Needed 300 times a year, this silver cover closes the outer side of a humanoid's left upper arm, between a shoulder cover 82 mm across that ends 129 mm below the shoulder's centre and turns 150 degrees each way, and the elbow. With that centre as datum, it surrounds a tube of 33.5 mm radius that ends 198 mm down, and rests on a bracket face 23 mm outward with M3 threads 2 mm forward, 211 and 227 mm down; an inner cover meets it in the arm's middle plane. The elbow's axis lies 12 mm forward and 274 mm down, and round it a boss, 34 mm in radius at its outer end and 34.5 mm at its inner end, 24 mm outward of the middle plane, swings with the forearm, from 85 degrees backward to 145 degrees forward. With the arm straight, the forearm's rear edge lies 28 mm behind that axis at 18 mm below it, and 42 mm behind at 55 mm below.

The cover carries no load but must leave the elbow free. It is a half shell in PC-ABS, moulded with a 2 mm wall, drafted to draw straight outward, and painted silver.

Its upper end is 82 mm across, to continue the shoulder's line, and starts 1 mm below it. Inside, between 2 and 6 mm remains round the tube.

The lower edge is formed by two round cuts. The first, 35.5 mm in radius about the elbow's axis, leaves at least 1 mm to the boss at any angle, because it is concentric with it. The second, of 20 mm radius at the back, makes room for the forearm's rear edge when the arm bends backward. Both widen toward the parting, so the mould forms them without slides.

Two wells stand on the bracket's face, one above the other, each with a 2 mm floor. M3x8 screws go in from outside, and their heads lie deep below the surface.

CAD program (CadQuery, mm):

```python
"""Left outer arm cover."""

import math
import cadquery as cq

CLEARANCE = {2: 2.4, 2.5: 2.9, 3: 3.4, 4: 4.5, 5: 5.5, 6: 6.6}  # ISO 273, medium
ELBOW = cq.Vector(0, -12, -274)
ARM_TWIST_FACE = -129
ELBOW_FACE = 24
THIN_WALL = 2
DRAFT = 2
SEAM = 1
RIM_GAP = 0.2  # each half shell stands so far off the parting
UPPER_ARM_ROWS = [(-256, -21, 16, -36, 28, 3), (-232, -26, 30, -37, 34, 2.6), (-198, -38, 38, -38, 38, 2.1), (-165, -40, 40, -40, 40, 2), (ARM_TWIST_FACE - SEAM, -41, 41, -41, 41, 2)]  # z, y, x
ELBOW_CHEEK = 34  # radius
ARM_SCALLOPS = [(ELBOW.y, ELBOW.z, ELBOW_CHEEK + 1.5), (30, -256, 20)]
UPPER_ARM_WELLS = [(-2, -211), (-2, -227)]
WELL, WELL_FLOOR = 3.2, 2  # screw wells of the covers


def sin(degrees):
    return math.sin(math.radians(degrees))


def cos(degrees):
    return math.cos(math.radians(degrees))


def half_section(row, slope, past, points):
    """Points round the outer half of a row, and the directions in which it leaves and meets the parting."""
    z, start, end, _, high, fullness = row
    middle, width, height = (start + end) / 2, (end - start) / 2, high + past
    lean = min(slope * height, 0.6 * width)
    turns = [k * math.pi / 400 for k in range(401)]
    rise = [math.sin(t) ** (2 / fullness) if 0 < k < 400 else 0 for k, t in enumerate(turns)]
    fine = [((width - lean * r) * math.copysign(abs(math.cos(t)) ** (2 / fullness), math.cos(t)), height * r - past) for t, r in zip(turns, rise)]
    run = [0]
    for a, b in zip(fine, fine[1:]):
        run.append(run[-1] + math.dist(a, b))
    marks = [run[-1] * k / points for k in range(1, points)]
    spots = [(sum(r <= s for r in run) - 1, s) for s in marks]
    even = [fine[0], *([a + (b - a) * (s - run[i]) / (run[i + 1] - run[i]) for a, b in zip(fine[i], fine[i + 1])] for i, s in spots), fine[-1]]
    pace = run[-1] / points / math.hypot(lean, height)
    ways = [cq.Vector(up * height * pace, -lean * pace, 0) for up in (1, -1)]
    return [cq.Vector(x, middle + y, z) for y, x in even], ways


def even_rows(rows, pace):
    """Rows at even steps, on curves that pass through the given ones and never overshoot them."""
    steps = [math.hypot(b[0] - a[0], max(abs(v - u) for u, v in zip(a[1:5], b[1:5]))) for a, b in zip(rows, rows[1:])]
    rates = [[(v - u) / h for u, v in zip(a, b)] for a, b, h in zip(rows, rows[1:], steps)]
    slopes = [rates[0], *([2 * p * q / (p + q) if p * q > 0 else 0 for p, q in zip(a, b)] for a, b in zip(rates, rates[1:])), rates[-1]]
    out, count = [], max(round(sum(steps) / pace), 8)
    for i in range(count):
        s, k = i * sum(steps) / (count - 1), 0
        while k < len(steps) - 1 and s > steps[k]:
            s, k = s - steps[k], k + 1
        t, h = s / steps[k], steps[k]
        out.append([(1 + 2 * t) * (1 - t) ** 2 * a + t * (1 - t) ** 2 * h * p + t * t * (3 - 2 * t) * b + t * t * (t - 1) * h * q
                    for a, b, p, q in zip(rows[k], rows[k + 1], slopes[k], slopes[k + 1])])
    return out


def neighbours(rows):
    return [(rows[max(k - 1, 0)], rows[min(k + 1, len(rows) - 1)]) for k in range(len(rows))]


def laid_rows(rows, wall, pace):
    """The rows of the outside, or of the room a wall further in. An open end runs on a little, to be trimmed."""
    rows = [(r[0], *(r[i] + wall * min(math.hypot(1, (b[i] - a[i]) / (b[0] - a[0])), 3) * (1 if i % 2 else -1) for i in range(1, 5)), r[5])
            for r, (a, b) in zip(rows, neighbours(rows))]
    run_on = 1 if wall else 2
    rows[0] = (rows[0][0] - run_on, *rows[0][1:])
    rows[-1] = (rows[-1][0] + run_on, *rows[-1][1:])
    return even_rows(rows, pace)


def skin(rows, wall=0.0, pace=12, points=12):
    """The outer half of a smooth body through the rows; with a wall, the room inside it, which reaches 1 past the parting."""
    rows, curves = laid_rows(rows, wall, pace), []
    for row, (a, b) in zip(rows, neighbours(rows)):
        steep = min(math.hypot(1, max(abs(b[1] - a[1]), abs(b[2] - a[2])) / (b[0] - a[0])), 3)
        spots, ways = half_section(row, steep * sin(DRAFT), bool(wall), points)
        curve = cq.Edge.makeSpline(spots, tangents=ways, parameters=list(range(points + 1)), scale=False)
        curves.append(cq.Wire.assembleEdges([curve]))
    outside = cq.Workplane(obj=cq.Solid.makeLoft(curves)).faces("%BSPLINE").val()

    # two edges lie on the parting, the other two arch over the open ends
    rims = sorted(outside.Edges(), key=lambda edge: edge.positionAt(0.5).x)
    chords = [cq.Edge.makeLine(edge.startPoint(), edge.endPoint()) for edge in rims[2:]]
    flats = [cq.Face.makeFromWires(cq.Wire.assembleEdges([edge, chord])) for edge, chord in zip(rims[2:], chords)]
    parting = cq.Face.makeFromWires(cq.Wire.assembleEdges([rims[0], chords[0], rims[1], chords[1]]))
    body = cq.Solid.makeSolid(cq.Shell.makeShell([outside, *flats, parting])).fix()
    return cq.Workplane(obj=body).translate((RIM_GAP, 0, 0))


def rod(start, along, length, radius, taper=0.0):
    """A cylinder from that point, or a cone that widens by the angle."""
    start, along = cq.Vector(*start), cq.Vector(*along)
    if taper:
        return cq.Solid.makeCone(radius, radius + length * sin(taper) / cos(taper), length, start, along)
    return cq.Solid.makeCylinder(radius, length, start, along)


# Half shell, with the screw wells' bosses left standing in its room
room = skin(UPPER_ARM_ROWS, THIN_WALL)
for y, z in UPPER_ARM_WELLS:
    room = room.cut(cq.Workplane(obj=rod((ELBOW_FACE - 1, y, z), (1, 0, 0), 90, WELL + 1.5, 0.7)))
cover = skin(UPPER_ARM_ROWS).cut(room)

# What trims the open end: all beyond that point, with draft
beyond = (
    cq.Workplane(cq.Plane((0, 0, UPPER_ARM_ROWS[-1][0]), (0, 1, 0), (sin(0.6), 0, cos(0.6))))
    .rect(300, 300)
    .extrude(30)
)
cover = cover.cut(beyond)

# Round openings from the parting, where the next link swings
reach = 50
for y, z, radius in ARM_SCALLOPS:
    cover = cover.cut(cq.Workplane(obj=rod((reach, y, z), (-1, 0, 0), reach + 2, radius, 1)))

# Screw wells, formed from outside
for y, z in UPPER_ARM_WELLS:
    well = rod((ELBOW_FACE - 1 + WELL_FLOOR, y, z), (1, 0, 0), 90, WELL, 0.7)
    hole = rod((ELBOW_FACE - 1, y, z), (1, 0, 0), WELL_FLOOR, CLEARANCE[3] / 2)
    cover = cover.cut(cq.Workplane(obj=well).union(cq.Workplane(obj=hole)))

result = cover
```
